This is the sloping upper front of a hospital vehicle's control cabinet, where staff read a display while standing.

Datum: the middle of the crease between the cabinet's lower shell and this part; y astern, z up.
- The shell has a 2 mm skin, is 590 mm wide and has front corners of 45 mm outer radius. Its side edges lie at z = -8.5 from y = 45 to 202.
- The cabinet's top plate lies on z = 180, with its front edge at y = 71.
- The back plate closes the cabinet at y = 202.
- An operator panel lies behind the slope, centred 97 mm up it. A field of 292 × 127 mm must show. Six M4 weld studs on this part's back hold the panel: on the middle line and 152 mm to each side of it, 70 mm up and down the slope from the panel's centre.
- A 22 mm reset button sits on each side, at y = 145, z = 115.
- Mast and navigation scanner, 12 kg, stand on the top plate; stops reach 3.5 m/s² with the vehicle empty.
- Disinfectant daily. 60 a year.

From the crease to the top plate the front leans back 71 mm over 180 mm, or 21.5°. The loads are slight: 12 kg at 3.5 m/s² is 42 N. Cleaning and clean seams decide the rest.

I make it from one sheet of 304 stainless, 2 mm like the shell, so the welded seam can be dressed flush. The sheet wraps round front and sides, which leaves no joint on the front corners.

Each corner is rolled about a line parallel to the slope. It is then a plain cylinder of 45 mm radius and rolls from a flat blank. A corner rolled about an upright line could not join a sloping front without a cone. Hood and shell meet on a mitre at half the lean, so their rounded corners match.

The laser cuts a 292 × 127 mm window with 3 mm corners for the panel, and a 22.5 mm hole in each side for the reset buttons. The panel's six studs are welded on behind; the program leaves them out. White powder coating follows once the cabinet is welded.

With the panel merely clamped, disinfectant would stand on the window's 2 mm lower edge and seep into the cabinet. So, after coating, I bed the panel on a bead of neutral-cure silicone all round the window. The studs stand 6 mm or more outside the window's edge; the bead runs between, and keeps their holes in the panel dry. A fillet of the same silicone fills the lower edge, so that it drains outward. Taking the panel out means cutting the bead and laying a new one.

CAD program (CadQuery, mm):

```python
"""Hood. Here z counts from the floor: the crease, which is the brief's datum, lies at z = 888."""

from math import cos, radians, sin, tan
import cadquery as cq

BUTTON_HOLE = 22.5  # IEC 60947-5-1, 22 mm controls
HALF = 295
CORNER_R = 45
DEPTH = 202
SKIN_T = 2
LID_T = 4
CREASE_Z = 888
CABINET_TOP = 1072
LEAN = 21.5
PANEL = (292, 127)
PANEL_UP = 97
RESET_AT = (145, 1003)

SLOPE = cq.Plane((0, 0, CREASE_Z), (1, 0, 0), (0, -cos(radians(LEAN)), sin(radians(LEAN))))  # outer face of the hood
PANEL_PLANE = cq.Plane(SLOPE.toWorldCoords((0, PANEL_UP, 0)), SLOPE.xDir, SLOPE.zDir)
HOOD_TOP = CABINET_TOP - LID_T
MITRE = [(y, CREASE_Z - y * tan(radians(LEAN / 2))) for y in (-10, CORNER_R)]  # where shell and hood meet
MITRE += [(DEPTH, MITRE[1][1])]


def hull_plan(inset, tail):
    """The cabinet in plan, so far inside its outer face. It runs astern to y = tail, to be trimmed later."""
    x = HALF - inset
    return (
        cq.Sketch()
        .polygon([(-x, inset), (x, inset), (x, tail), (-x, tail), (-x, inset)])
        .vertices("<Y")
        .fillet(CORNER_R - inset)
    )


def wrap(plane, side_view):
    """A sheet round the cabinet's front and sides, square to the plane, trimmed to a side view."""
    side = cq.Workplane("YZ", origin=(-400, 0, 0)).polyline(side_view).close().extrude(800)
    room = (
        cq.Workplane(plane)
        .workplane(offset=-900)
        .placeSketch(hull_plan(SKIN_T, 600))
        .extrude(1800)
        .intersect(side)
    )
    skin = room.faces().filter(
        lambda f: abs(f.normalAt().x) > 0.1 or (f.normalAt() + plane.yDir).Length < 1e-4
    )
    sheets = [face.thicken(SKIN_T) for face in skin.vals()]
    return cq.Workplane(obj=sheets[0].fuse(*sheets[1:]).clean())


square = cq.Plane((0, 0, CREASE_Z), (1, 0, 0), SLOPE.yDir)
front, drop = (HOOD_TOP - CREASE_Z) * tan(radians(LEAN)) + SKIN_T * cos(radians(LEAN)), SKIN_T * sin(radians(LEAN))
tangent = (HOOD_TOP - CREASE_Z) * tan(radians(LEAN)) + CORNER_R / cos(radians(LEAN))

# the panel is bedded behind it on silicone, inside the studs
window = (
    cq.Workplane(PANEL_PLANE)
    .workplane(offset=-5)
    .placeSketch(cq.Sketch().rect(*PANEL).vertices().fillet(3))
    .extrude(10)
)
reset = cq.Workplane("YZ", origin=(-400, 0, 0)).moveTo(*RESET_AT).circle(BUTTON_HOLE / 2).extrude(800)

result = (
    wrap(square, [*MITRE, (DEPTH, HOOD_TOP), (tangent, HOOD_TOP), (2 * front - tangent, HOOD_TOP - 2 * drop)])
    .cut(window)
    .cut(reset)
)
```
